- Marks the charging port of a small classroom sensor ("5 V 0.1 A, charge only") and hides a service opening.
- Goes on a flat plastic wall, 12 mm wide and 33 mm high. Datum: the wall's centre; x across, y up.
- A seam between two mouldings runs up the wall at x = 3.5 and must be bridged.
- The charging socket's lip spans x = 0.85 to 3.8 and y = -11.7 to -3.7; it must stay clear.
- The service opening spans x = -4.1 to -2.4 and y = -2.2 to 2.2. A technician uncovers it to change the battery.
- Handled daily by pupils.
- 2,000 a year.

The label must stick across two mouldings and still peel off, so it is self-adhesive polyester film, 0.15 mm thick.

It measures 10 x 31.4 mm, which keeps its edges about 1 mm inside the wall's and covers the service opening with 0.9 mm to spare. The corners have a 1.5 mm radius, so they lift less easily.

Blank film would hide the service opening but leave the port unmarked. So the film is printed in black with "5 V 0.1 A, charge only": two lines of 2 mm letters that run up the 18.6 mm of film above the cut-out, where the longer line takes about 14 mm. A clear polyester laminate (counted in the 0.15 mm) keeps pupils' fingers off the ink.

The port's cut-out is 9.6 x 4.1 mm with chamfered corners, after the shape of the socket. It leaves 0.8 mm above and below the lip. Beside it only 0.95 mm of film remains. That web is narrow for a steel-rule die, so the outline is cut by laser.

The part in CadQuery (millimetres):

```python
"""Label. Its origin is the wall's centre, x across and y up. SEAM_X, BACK_X, LID_X, LABEL_X, BOARD_X and BOARD_TOP count from a line 3.5 mm to the left of it."""

import cadquery as cq

SEAM_X = 7
CASE_DEPTH = 9.5
LID_DEPTH = 2.5
BACK_X, LID_X = SEAM_X - CASE_DEPTH, SEAM_X + LID_DEPTH  # the outer faces of case and lid
LABEL_W, LABEL_H, LABEL_R, LABEL_T = 10, 31.4, 1.5, 0.15
LABEL_X = (BACK_X + LID_X) / 2
PORT_L, PORT_W, PORT_CHAMFERS = 9.6, 4.1, (1.6, 0.8)
BOARD_X = 3.8
BOARD_T = 0.8
BOARD_TOP = BOARD_X + BOARD_T
USB_MOUTH_H = 1.85
USB_SHEET = 0.3
USB_FLARE = 0.25
USB_H = USB_MOUTH_H + 2 * USB_SHEET
USB_AT = (-9.1, -7.7)


def port_outline(length, width, chamfers):
    """The eight-sided outline of a Micro-B port: length along x, the narrow side toward -y."""
    x, y = length / 2, width / 2
    low, high = chamfers
    return [
        (-x + low, -y),
        (x - low, -y),
        (x, -y + low),
        (x, y - high),
        (x - high, y),
        (-x + high, y),
        (-x, y - high),
        (-x, -y + low),
    ]


port = (
    cq.Workplane("XY")
    .polyline(port_outline(PORT_L, PORT_W, PORT_CHAMFERS))
    .close()
    .extrude(LABEL_T)
    .edges("|Z")
    .fillet(LABEL_R / 2)
    .rotate((0, 0, 0), (0, 0, 1), -90)
    .translate((BOARD_TOP + USB_H + 2 * USB_FLARE - PORT_W / 2 - LABEL_X, USB_AT[1], 0))
)

# film printed "5 V 0.1 A, charge only", with its clear laminate
label = (
    cq.Workplane("XY")
    .rect(LABEL_W, LABEL_H)
    .extrude(LABEL_T)
    .edges("|Z")
    .fillet(LABEL_R)
    .cut(port)
)

result = label
```
